Each arm of a 2.15 kg quadcopter carries one motor and is the piece that users break most. One design must serve all four corners: 12,000 a year, at low cost.

Positions are in mm from the middle of the body, for one corner:

- Motor axis at (113, 111). The motor stands on top, held from below by four M3 x 8 screws on a 19 mm circle, with threads 3.5 mm deep. Spare motors use 16 mm. A screw head 5.7 mm across stands 0.45 mm below the motor's face, on its axis, and turns.
- Two plates clamp the arm out to 51.5 mm from the middle. M3 screws cross them at (15.25, 15.25), (13.4, 29.5) and (33.5, 32.9).
- The first of these screws also holds the electronics and must stay in place when an arm is changed.
- The arm keeps to its own quarter of the body. It also stays clear of the plates' middle slot, up to 14 mm wide in x and 31 mm long in y, and of their 2.2 mm spare holes at (10, 10) and (16, 0).
- Thrust is 20 N upward, with 0.3 N m of motor torque.

The arm is cut from 5 mm woven carbon-fibre plate of at least 50,000 MPa, with half its fibres along the arm; the other half keep it from splitting at the screws. Thrust bends the arm most at its outer bolt, 111 mm from the motor: 20 x 111 = 2,220 N mm. With about 13 mm of width left beside the hole, that is 41 MPa, against 400 MPa or more at breaking. Phenolic laminate, which breaks at 100 MPa or more, would be strong enough too, but too soft. At about 7,000 MPa of modulus and 14 mm of mean width (14 x 5³ / 12 = 146 mm⁴), full thrust would lift the motor by 20 x 107³ / (3 x 7,000 x 146) = 8 mm, and the 60 g of motor and propeller would bounce at about 30 Hz, which upsets the flight controller's steering. Carbon fibre costs several times as much, but it brings the lift down to 1.1 mm and the bounce up to over 80 Hz, above the few tens of hertz at which the controller steers. The M3 x 8 screws also suit 5 mm, since 3 mm of thread then enters the motor and stops short of the full 3.5.

The profile is routed flat, so the arm can be turned over for the opposite hand. Its edges are then sanded smooth, since carbon conducts and a sharp edge could cut through the insulation of the wires taped to the arm. The root ends in an open fork round the inner screw, with a chamfered mouth, and slides out past it. The other two screws have plain 3.2 mm holes.

The shank tapers from 15.5 to 12.6 mm as the moment falls. Round the motor it widens to about 21 mm, which leaves 2.3 mm outside the screw slots. The slots take both circles, and an 8 mm hole clears the turning screw head. A triangular window lightens the tip.

The part in CadQuery (millimetres):

```python
"""Arm, turned to lie along x from the middle of the body; its underside is at z = 0."""

import math
import cadquery as cq

M3_HOLE = 3.2
MOTOR_X, MOTOR_Y = 113, 111
ARM_ANGLE = math.degrees(math.atan2(MOTOR_Y, MOTOR_X))
ARM_REACH = math.hypot(MOTOR_X, MOTOR_Y)
ARM_T = 5  # woven carbon-fibre plate, at least 50,000 MPa, half its fibres along x
WAIST = 24.5
BOW = 32
LOBE_L, LOBE_W = 51.5, 15.5
ARM_BOLT_U = 47
STACK = 30.5  # flight stack standard, M3
MID_POST = (13.4, 29.5)
SHANK_W, SHANK_FROM = 12.6, 100
MOTOR_PAD = [(-20, SHANK_W / 2, 30), (-6.5, 11, 5), (0, 8, 5), (6.5, 11.2, 5)]
TIP_U, TIP_R = 28.5, 2
TIP_WINDOW = [(9.5, -5.4, 1.1), (19.2, 0, 1.1), (9.5, 5.4, 1.1)]
MOTOR_PCD, SMALL_MOTOR_PCD = 19, 16  # motor standard, 4 x M3
SHAFT_HOLE = 8
SEAM = 0.2  # each arm stands this far off the middle lines
FORK_LEAD_IN = 0.8
ROOT_CUT = [(SEAM, 17), (6, 17), (19, 4), (19, SEAM)]  # clears the slot and the spare holes


def on_arm(u, v=0):
    """x and y, on the body, of a place u along the arm from the middle and v across it."""
    sin, cos = math.sin(math.radians(ARM_ANGLE)), math.cos(math.radians(ARM_ANGLE))
    return u * cos - v * sin, u * sin + v * cos


def rounded_outline(corners):
    """A polygon through (x, y, corner radius)."""
    points = [corner[:2] for corner in corners]
    outline = cq.Sketch().polygon(points + points[:1])
    for x, y, radius in corners:
        if radius:
            outline.reset().vertices(cq.selectors.NearestToPointSelector((x, y, 0))).fillet(radius)
    return outline.reset()


def cross_outline():
    """The quarter of the X that holds this arm's square-ended lobe."""
    sin, cos = math.sin(math.radians(ARM_ANGLE)), math.cos(math.radians(ARM_ANGLE))
    waist_r = (WAIST * sin - LOBE_W / 2) / (1 - sin)
    neck = (WAIST + waist_r * (1 - sin), waist_r * cos)
    x, y = on_arm(LOBE_L, LOBE_W / 2)
    bow_r = (x**2 + (y - BOW) ** 2) / (2 * (y - BOW))
    return (
        cq.Workplane("XY")
        .lineTo(WAIST, 0)
        .radiusArc(neck, waist_r)
        .lineTo(*on_arm(LOBE_L, -LOBE_W / 2))
        .lineTo(x, y)
        .radiusArc((0, BOW), bow_r)
        .close()
    )


half = [(LOBE_L, LOBE_W / 2, 0), (SHANK_FROM, SHANK_W / 2, 0)] + [(ARM_REACH + u, v, r) for u, v, r in MOTOR_PAD]
shank = [(u, -v, r) for u, v, r in half] + [(ARM_REACH + TIP_U, 0, TIP_R)] + half[::-1]

root_area = (
    cq.Workplane("XY")
    .polyline(ROOT_CUT + [(2 * BOW, SEAM), (2 * BOW, 2 * BOW), (SEAM, 2 * BOW)])
    .close()
    .extrude(ARM_T)
)
fork_x, fork_y = on_arm(STACK / 4)
root = (
    cross_outline()
    .extrude(ARM_T)
    .intersect(root_area)
    .pushPoints([on_arm(ARM_BOLT_U), MID_POST])
    .circle(M3_HOLE / 2)
    .cutThruAll()
    # a fork round the stack screw, so that an arm is changed with the stack in place
    .pushPoints([(STACK / 2 - fork_x, STACK / 2 - fork_y)])
    .slot2D(STACK / 2 + M3_HOLE, M3_HOLE, ARM_ANGLE)
    .cutThruAll()
)
root = (
    root.edges("|Z")
    .sort(lambda e: math.hypot(e.Center().x, e.Center().y))[:2]
    .chamfer(FORK_LEAD_IN)
)

motor = cq.Workplane("XY", origin=(ARM_REACH, 0, 0))
motor_holes = (
    motor.circle(SHAFT_HOLE / 2)
    .polarArray((MOTOR_PCD + SMALL_MOTOR_PCD) / 4, 45, 360, 4)
    .slot2D((MOTOR_PCD - SMALL_MOTOR_PCD) / 2 + M3_HOLE, M3_HOLE)
    .extrude(ARM_T)
)
tip_window = motor.placeSketch(rounded_outline(TIP_WINDOW)).extrude(ARM_T)

arm = (
    cq.Workplane("XY")
    .placeSketch(rounded_outline(shank))
    .extrude(ARM_T)
    .union(root.rotate((0, 0, 0), (0, 0, 1), -ARM_ANGLE))
    .cut(motor_holes)
    .cut(tip_window)
)

result = arm
```
